Twelve motor leads, up to 7.5 mm thick, rise through the hollow axle in a robot's base, and this part stands in the middle to keep them in a ring and stop them crossing as the frame above twists them by ±180°. It stands on the upper face of a 3 mm mild steel plate, concentric with a 27.75 mm hole in it; measured from that face, the fixed axle has an 82 mm bore from 95 to 282 mm, and the turning frame begins at 283 mm. The leads' centres lie on a 54 mm circle, a bought low-friction sleeve about 1.6 mm thick will cover the part and a bought end plug will close its top, a fitter may pull sideways at its top with 50 N, the closed base is dry but may see condensation, and 300 are needed a year.

The leads' inner edges lie 54/2 − 3.75 = 23.25 mm from the centre, and the part must also cover the plate's 27.75 mm hole. Stock tube of 31.75 mm does both: with its sleeve it is 35 mm across and leaves the leads 5.75 mm to shift inward as they twist.

The wall is 1.5 mm. A 50 N pull at the top bends the foot by 50 × 280 = 14,000 N mm; over a section modulus of 1,030 mm³ that is 14 MPa, and the tube itself gives about 0.1 mm. A solid bar would add only weight.

Mild steel welds straight to the plate, so the tube needs no flange or screws. Its 28.75 mm bore leaves the whole end ring standing on the plate. Both ends are open at that stage, so zinc plating can drain after welding; the plug then goes into the top, since the plate's hole would otherwise leave the base open through the tube.

At 280 mm it guides the leads through the whole axle and stops 2 mm below the axle's end, clear of the turning frame. Two square saw cuts are all the shaping it needs.

The model, in build123d:

```python
"""Guide tube."""

from build123d import *

GUIDE_TUBE = (31.75, 1.5, 280)

d, wall, length = GUIDE_TUBE
with BuildPart() as tube:
    with BuildSketch():
        Circle(d / 2)
        Circle(d / 2 - wall, mode=Mode.SUBTRACT)
    extrude(amount=length)

result = tube.part
```
